On a robot joint's motor shaft a spring clamps a slipping clutch. The same spring must also clamp the rear bearing's inner ring, through this part.
- Shaft: Ø45.
- Datum: the inner ring's end face, whose outside is Ø49.2. The outer ring stands still and must not be touched.
- The clutch's first disc begins 2.8 mm from the datum.
- Spring force: 280 N, rising by about 147 N for each millimetre of further squeeze.
- Friction varies from joint to joint, and this part is the means of bringing the clutch's slip torque within 15% of its target.
- It turns with the shaft, at up to 2,020 rpm, in a dry space.
- Quantity: 10,000 a year.

This is a plain ring, so it is turned from free-cutting steel and parted off. The bore is 45.1 mm, an easy slide on the shaft. The outside is 48.5 mm, just inside the inner ring's 49.2 mm, so it cannot rub on the outer ring. That leaves a wall of 1.7 mm. The spring presses on 250 mm² with 280 N, about 1.1 MPa, so strength decides nothing here.

Length does. The nominal 2.8 mm puts the clutch's first disc in its place. A longer ring squeezes the spring more: 0.2 mm adds about 29 N, or 10%. I therefore make it in lengths graded by 0.2 mm, and the fitter picks the one that brings the slip torque within 15%. The edges at the clutch's end have 0.2 mm chamfers, so no burr tilts the first disc.

CAD program (build123d, mm):

```python
"""Large bearing spacer. It stands on the inner ring's end face, which lies at Z = 25.5 here; the clutch is toward +Z."""

import math
from dataclasses import dataclass
from functools import cache
from build123d import *

UPPER_PLANE = 176
PITCH = {2: 0.4, 3: 0.5, 4: 0.7, 5: 0.8, 6: 1.0, 8: 1.25, 12: 1.75}
STOCK = 0.4


@dataclass(frozen=True)
class Seam:
    """A screwed connection: a sleeve over a spigot, radial countersunk screws, and two rings over their heads."""
    name: str
    outer: float
    spigot: float
    stop: float  # the shoulder that the sleeve stops on
    length: float
    screw: int
    screw_length: int
    count: int

    seat = property(lambda s: s.outer - 2)
    head = property(lambda s: s.seat / 2 - 0.3)
    bore = property(lambda s: 2 * math.floor(s.head - s.screw_length))
    ring_bore = property(lambda s: round(s.seat / (1 + RING_STRETCH), 1))


LARGE_SEAM = Seam("Large", 149, 139, 143.5, 12, 4, 12, 16)
SEAM_GAP = 0.5
RING_STRETCH = 0.015
RIM_SLANT, RIM_ABOVE_PORT = 17, 1.5
WEB = 4
PILOT = 2
ROTARY_RING = 4
BEARING_WIDTH = 7
AIR_GAP = 0.5
RETAINER_GROOVE = (0.6, 0.9)
RETAINER_LAND = 1.2
SHIELD_GAP, SHIELD, WAVE_WASHER, SHIM, LINING, STAR = 0.8, 0.76, 1.8, 0.76, 0.5, 1.52  # the brake's stack; a lined shim lies on each side of the star
PIN_LENGTH = 13.5
PIN_HEAD = 12
PIN_CLEAR = 2
BUFFER_DEPTH = 10
WELL_DEPTH = 36
WELL_FLOOR = 7
SPRING_FITTED = 7.5
ENCODER_RING = 4
READER = (12, 14, 3)
OUTPUT_READER = (6, 12, 8)
RING_SETTING = 1.2
LOW_POST, CARRIER, SPACER, BOARD, BOARD_POST, GUIDE = 18, 3.04, 3, 1.6, 12, 1.52
NOTCH_INSET = 2  # the notches end so far inside the brake pin's circle, clear of the star
BUSHING_WALL = 2


@dataclass(frozen=True)
class Module:
    """One size of joint. Z runs from the output to the cap, X to the side port; the origin is where their axes cross."""
    name: str
    seam: Seam
    radius: float
    mouth: float
    port: float
    top: float
    blend: float
    cap_screws: int
    cap_post: float
    skirt: float  # the housing's mouth over the output flange
    gear_size: int  # hat-type strain wave unit with its crossed roller bearing
    gear: float
    gear_circle: float
    gear_width: float
    ring: float
    ring_circle: float
    teeth: float
    screw: int
    gear_screw: int
    ring_screw: int
    ring_screws: int
    stator: float  # frameless motor
    stator_bore: float
    stack: float
    winding: float
    shaft: float
    shaft_bore: float
    bearing: float
    front_bearing: tuple  # outside, width
    circlip: tuple  # DIN 471: groove, its width, thickness
    lugs: tuple  # DIN 471: their height, the ring's greatest width, their holes
    wave: tuple  # the brake's spring: outside, strip, free height, newtons as fitted
    tube: float
    tube_bore: float
    tube_bearing: float
    grommet: float  # its bore, which grips the bus at the wire tube
    bushing: float  # the same at the carrier plate
    post: float  # radius of the standoffs and cap screws
    pin: float  # radius of the brake pin
    star_overlap: float  # the star's arms reach so far past the edge of the pin's head, and pass inside the standoffs
    board: float  # radius
    bridge: float  # radius of its transistors
    motor_plug: float  # radius
    reader_at: float  # degrees from the side port
    output_reader_at: float
    dowels_at: tuple
    leads_at: float
    pad_at: float
    bus_plugs: tuple  # radius and angle of the plug toward the port, and toward the wire tube

    rim = property(lambda j: j.radius + RIM_ABOVE_PORT - j.radius * math.tan(math.radians(RIM_SLANT)))
    seal_bore = property(lambda j: j.seam.stop + 0.5)
    seal_land = property(lambda j: j.seal_bore - 2 * ROTARY_RING)
    seal_floor = property(lambda j: -j.mouth + j.skirt + 0.5)
    stop = property(lambda j: -j.mouth - SEAM_GAP)
    posts = property(lambda j: tuple(360 * (k + 0.5) / j.cap_screws for k in range(j.cap_screws)))
    ring_face = property(lambda j: -j.mouth + j.skirt - PILOT)
    nose = property(lambda j: j.ring_face - j.front_bearing[1])
    flange_floor = property(lambda j: j.stop - j.seam.length / 2 + j.seam.screw / 2 + 1)
    gear_face = property(lambda j: -j.mouth + j.skirt + j.screw + 1)
    shoulder = property(lambda j: j.gear_face + j.gear_width)
    thread = property(lambda j: j.gear_screw - j.gear_width + 2 * PITCH[j.screw])
    boss_top = property(lambda j: j.shoulder + j.thread + j.screw + 2)
    cam_end = property(lambda j: j.ring_face + 4 * j.screw + 2)
    stack_start = property(lambda j: j.shoulder + 1 + j.winding)
    stack_end = property(lambda j: j.stack_start + j.stack)
    bulkhead = property(lambda j: j.stack_end + max(j.winding + 2, 8))
    deck = property(lambda j: j.bulkhead + WEB)
    rear_bearing = property(lambda j: j.deck - 2 - BEARING_WIDTH)
    boss = property(lambda j: j.rear_bearing - RETAINER_GROOVE[1] - RETAINER_LAND)
    shield = property(lambda j: j.deck + SHIELD_GAP)
    star = property(lambda j: j.shield + SHIELD + WAVE_WASHER + SHIM + LINING)
    shims = property(lambda j: (j.star - LINING - SHIM, j.star + STAR + LINING))
    linings = property(lambda j: (j.star - LINING, j.star + STAR))
    clip = property(lambda j: j.shims[1] + SHIM)
    star_tip = property(lambda j: j.pin - PIN_HEAD / 2 + j.star_overlap)
    buffer = property(lambda j: j.deck - BUFFER_DEPTH)
    well = property(lambda j: max(j.deck - WELL_DEPTH, j.shoulder + WELL_FLOOR))
    pin_floor = property(lambda j: j.deck + PIN_CLEAR - PIN_LENGTH - SPRING_FITTED)
    post_seat = property(lambda j: j.deck - STOCK)
    carrier = property(lambda j: j.post_seat + LOW_POST)
    shaft_end = property(lambda j: j.carrier - READER[2] - AIR_GAP)
    reader = property(lambda j: j.shaft / 2 + 8)
    output_reader = property(lambda j: (j.tube_bearing + OUTPUT_READER[0]) / 2 + 0.3)
    board_under = property(lambda j: j.carrier + CARRIER + SPACER)
    board_top = property(lambda j: j.board_under + BOARD)
    guide = property(lambda j: j.board_top + BOARD_POST)
    output_ring = property(lambda j: j.carrier + CARRIER + OUTPUT_READER[2] + AIR_GAP)
    tube_end = property(lambda j: j.output_ring + ENCODER_RING + RING_SETTING)
    cap_floor = property(lambda j: j.guide + GUIDE + j.cap_post)
    notch = property(lambda j: j.pin - NOTCH_INSET)
    bushing_hole = property(lambda j: j.bushing + 2 * BUSHING_WALL)
    bushing_at = property(lambda j: j.board - 1 - j.bushing_hole / 2)
    grease_ring = property(lambda j: j.teeth + 3)


LARGE = Module("Large", LARGE_SEAM, radius=75.5, mouth=77, port=UPPER_PLANE - 77 - SEAM_GAP, top=95, blend=10, cap_screws=6, cap_post=15, skirt=7.5,
               gear_size=32, gear=142, gear_circle=132, gear_width=30, ring=110, ring_circle=100, teeth=81, screw=5, gear_screw=40, ring_screw=20, ring_screws=12,
               stator=100, stator_bore=66, stack=40, winding=7, shaft=45, shaft_bore=36, bearing=58, front_bearing=(58, 7), circlip=(42.5, 1.85, 1.75), lugs=(6.7, 4.7, 2.5), wave=(55, 0.5, 3.7, 280),
               tube=25, tube_bore=21, tube_bearing=32, grommet=4, bushing=4, post=62, pin=57, star_overlap=3.5, board=68, bridge=31, motor_plug=47.5, reader_at=240, output_reader_at=90, dowels_at=(60, 300),
               leads_at=180, pad_at=180, bus_plugs=((46, 0), (42, 60)))


def broken(points):
    """A closed profile with its corners cut: a third number is a chamfer, or if negative a radius. Gives (r, z, radius of the arc that ends here)."""
    out = []
    for before, here, after in zip(points[-1:] + points[:-1], points, points[1:] + points[:1]):
        p, size = Vector(*here[:2]), here[2] if len(here) > 2 else 0
        if not size:
            out.append((p.X, p.Y, 0))
            continue
        back, on = (Vector(*before[:2]) - p).normalized(), (Vector(*after[:2]) - p).normalized()
        reach = size if size > 0 else -size / math.tan(math.radians(back.get_angle(on)) / 2)
        a, b = p + back * reach, p + on * reach
        out += [(a.X, a.Y, 0), (b.X, b.Y, 0 if size > 0 else math.copysign(size, back.cross(on).Z))]
    return out


def profile(points, plane=Plane.XZ):
    """The face that a revolve or an extrusion starts from."""
    corners = broken(list(points))
    with BuildSketch(plane) as sketch:
        with BuildLine():
            for a, b in zip(corners[-1:] + corners[:-1], corners):
                RadiusArc(a[:2], b[:2], b[2]) if b[2] else Line(a[:2], b[:2])
        make_face()
    return sketch.sketch


def turned(outside, inside):
    return profile([*outside, *inside[::-1]])


def bearing_spacer_lines(j):
    inner, outer, start = j.shaft / 2 + 0.05, j.shaft / 2 + 1.75, j.rear_bearing + BEARING_WIDTH
    return [(outer, start), (outer, j.shield, 0.2)], [(inner, start), (inner, j.shield, 0.2)]


@cache
def make_bearing_spacer(j):
    """Through it the brake's spring clamps the rear bearing's inner ring against the shaft's shoulder."""
    with BuildPart() as spacer:
        revolve(turned(*bearing_spacer_lines(j)), Axis.Z)
    return spacer.part


result = make_bearing_spacer(LARGE)
```
